Sixteen battery cells stand in a row in the rover, and something must keep them down when it jolts or rolls over. Two of these parts lie along the row.

Take the middle of the row, at the cells' top, as datum; y runs along the row. The cells fill y ±231 and weigh 9.6 kg together. Their poles stand at x ±58, joined by live bus bars 16 mm wide, and the screws on them reach 10 mm up. The vents lie along the middle and must stay free for 25 mm either side. End plates at y ±238 have M5 threads at x ±38, level with the cells' top. Each thread lies in the floor of an open slot, 16.6 mm wide and 15 mm deep, which takes the end of a part. A clear cover, 494 mm long, rests on the parts and is held by the same screws. Four a year.

A live bus bar runs close beside it, so the bar must not conduct, even if a tool knocks it loose. Acetal insulates, and comes as flat bar that needs only sawing and two holes.

The bar is 16 mm wide, which leaves 0.3 mm on each side in the end plates' slots. At x 38 it leaves 4 mm to the bus bars and 30 mm from the middle to its edge, so the vents stay open. Its 15 mm height carries the cover 5 mm above the pole screws. It is 494 mm long, like the cover, and supports it to the ends. Two 6.5 mm holes at y ±238 pass the M5 screws and leave the bar room to grow. In 30 °C of warming, acetal grows 1.2 mm more than the aluminium battery box over those 476 mm; the usual 5.5 mm holes would allow only 0.5 mm, and the bar could then bow up off the cells. At 6.5 mm they allow 1.5 mm, while the slots still guide the bar.

Upside down, half of the cells' 94 N hangs on each bar. Over 476 mm that gives 2.8 N m and a stress of 4.7 MPa. The bar then sags by about 5 mm if nothing else grips the cells. I accept that, since a metal bar would be stiffer but could short the battery.

The model, in CadQuery:

```python
"""Hold-down bar."""

import cadquery as cq

CLEAR = {3: 3.4, 4: 4.5, 5: 5.5, 6: 6.6, 8: 9, 10: 10.1}
CELLS = 16
CELL_T = 27
END_PLATE_T = 10
HOLD_DOWN_W = 16
HOLD_DOWN_T = 15
HOLD_DOWN_PLAY = 1  # added to the screws' clearance holes, as acetal outgrows the aluminium box by 1.2 mm in 30 C of warming
CELL_PAD_SET = 2

HANDS = (-1, 1)  # the sign of y at each end of the row
CELL_PITCH = CELL_T + CELL_PAD_SET
STACK_HALF = (CELLS * CELL_PITCH - CELL_PAD_SET) / 2
END_PLATE_Y = STACK_HALF + CELL_PAD_SET + END_PLATE_T / 2
BATTERY_HALF = END_PLATE_Y + END_PLATE_T / 2
BATTERY_LONG = 2 * BATTERY_HALF + 8
HOLD_DOWN_ENDS = [(0, hand * END_PLATE_Y) for hand in HANDS]


def make_hold_down():
    """Two of them leave the cells' vents free between. Drawn about its own middle, which lies 38 mm to one side of the row's; z starts at the cells' top."""
    return (
        cq.Workplane("XY")
        .box(HOLD_DOWN_W, BATTERY_LONG, HOLD_DOWN_T, centered=(True, True, False))
        .faces(">Z")
        .workplane()
        .pushPoints(HOLD_DOWN_ENDS)
        .hole(CLEAR[5] + HOLD_DOWN_PLAY)
    )


result = make_hold_down()
```
